- Covers the outer side and back of a leaning aluminium upright on a public robot. People grip it and wipe it with disinfectant.
- Datum: the upright's inner face is x = 0 with x outward, its centre line y = 0 with y rearward, and z = 0 lies midway between the covers above and below.
- Upright: x 0 to 22, y -34 to 34, with 9 mm outer corners. Its back has M4 threads at x = 6, z = -350, 0 and 350.
- Covers above and below: at y = -34 their sides lie at x = 26.5 and x = -4.5. The upper one's sides draw in by 1 degree each towards the rear, to x = 25.2 and x = -3.2 at its back, y = 38. The lower one keeps its width, but its back flares out to about y = 45 at its open end, where its inner face is at about y = 41. Both have a 12 mm radius at the outer rear corner.
- These covers stand 830 mm apart at y = -34. Their ends lean away by 3 degrees towards the rear.
- Another trim meets it at y = -34.
- Temperature may change by 20 K after fitting.
- 400 a year; the same piece should serve left and right.

The section is constant over more than 800 mm, which suits an extruded profile; a mould that long would cost far more. ABS takes the colour right through, so scratches don't show a second one.

The skin is 2 mm thick. Its side lies at x = 26.5 and its back at y = 38, with the covers' 12 mm corner between. Where it lies on the upright's back it is 4 mm, to take the screws. Two short ribs on the side bear on the upright, so a gripping hand doesn't dent the skin. The ends are sawn at 3 degrees to match the covers, with a 1 mm gap at each. The profile is symmetrical end to end, so one piece turned over fits the other side.

A straight profile can't follow both covers. It stands up to 1.3 mm proud of the upper one, so its outer sawn edges are rounded by 0.5 mm, as hands slide over them. The lower cover's end stands 7 mm behind the trim's back and leaves an open slot of about 3 mm, into which disinfectant runs. Before either is made, the lower cover's designer is asked to bring its back in by 7 mm, to y = 38 at its end. That alone would put its inner face at about y = 34, against the upright's back, so the designer is also asked to thin the wall there to 3 mm, which leaves 1 mm between them (38 - 3 - 34).

ABS grows more than aluminium: over 350 mm and 20 K by about 0.47 mm (350 x 20 x 67e-6). The holes are 5 mm for M4 screws, which leaves 0.5 mm each way. At 20 K each end grows by 0.56 mm (418 x 20 x 67e-6). A gap of 0.3 mm would close at about 11 K, and beyond that the trim would press on the covers. Gaps of 1 mm leave 0.44 mm for the covers' own growth and the saw's scatter. The designer of the trim in front is asked for the same gaps, so that the ends line up.

The model, in CadQuery:

```python
"""Side trim. The white skin round an upright's outside and back, in the upright's frame, with y to the rear."""

from math import radians, tan
import cadquery as cq

SEAM_GAP = 1  # at each end, which grows by 0.56 at 20 K
SHUT_OFF = 3  # the covers' open ends lean by this to their pull, so that the mould's halves shut without rubbing
SHOULDER_R = 12
LOOP_HALF = 254
WINDOW_HALF = 223
LOOP_DEPTH = 72
LOWER_SEAM = 300
UPPER_SEAM = 1130
TRIM_WALL = 2
UPRIGHT_X = 227.5
UPRIGHT_SIZE = (22, 68)
RIB_AT = 17
TRIM_SCREW_X = 6
TRIM_PITCH = 350
TRIM_HOLE = 5
EDGE_R = 0.5  # on the sawn edges that a hand meets
BEAM_BACK = UPRIGHT_SIZE[1] / 2

TRIM_HALF = (UPPER_SEAM - LOWER_SEAM) / 2 - SEAM_GAP
TRIM_SCREWS = [(TRIM_SCREW_X, k * TRIM_PITCH) for k in (-1, 0, 1)]


def trim_outline(way):
    """This trim (1), or the one that meets it in front (-1), from the side: its ends are bevelled to the leaning ends of the covers."""
    near, far, longest = -BEAM_BACK, way * LOOP_DEPTH - BEAM_BACK, TRIM_HALF + LOOP_DEPTH * tan(radians(SHUT_OFF))
    return cq.Workplane("YZ").polyline([(near, -TRIM_HALF), (far, -longest), (far, longest), (near, TRIM_HALF)]).close()


drilled = True

inner, outer, front, w = WINDOW_HALF - UPRIGHT_X, LOOP_HALF - UPRIGHT_X, -BEAM_BACK, TRIM_WALL
back = front + LOOP_DEPTH
inside_r = SHOULDER_R - w

skin = (
    cq.Workplane("XY")
    .moveTo(outer, front)
    .lineTo(outer, back - SHOULDER_R)
    .tangentArcPoint((-SHOULDER_R, SHOULDER_R))
    .lineTo(inner + 1, back)
    .tangentArcPoint((-1, -1))
    .lineTo(inner, BEAM_BACK)
    .lineTo(2 * TRIM_SCREW_X, BEAM_BACK)
    .lineTo(2 * TRIM_SCREW_X, back - w)
    .lineTo(outer - w - inside_r, back - w)
    .tangentArcPoint((inside_r, -inside_r))
    .lineTo(outer - w, front + w)
    .lineTo(UPRIGHT_SIZE[0], front + w)
    .lineTo(UPRIGHT_SIZE[0], front)
    .close()
    .extrude(2 * TRIM_HALF, both=True)
)
ribs = (
    cq.Workplane("XY")
    .pushPoints([((UPRIGHT_SIZE[0] + outer - w) / 2, y) for y in (-RIB_AT, RIB_AT)])
    .rect(outer - w - UPRIGHT_SIZE[0], 2 * w)
    .extrude(2 * TRIM_HALF, both=True)
)

trim = skin.union(ribs).intersect(trim_outline(1).extrude(LOOP_DEPTH, both=True))
trim = trim.faces("<Z or >Z").edges(">X").fillet(EDGE_R)  # from the side's long edge it runs on round the corners
if drilled:
    trim = trim.cut(cq.Workplane("XZ").pushPoints(TRIM_SCREWS).circle(TRIM_HOLE / 2).extrude(-back))

result = trim
```
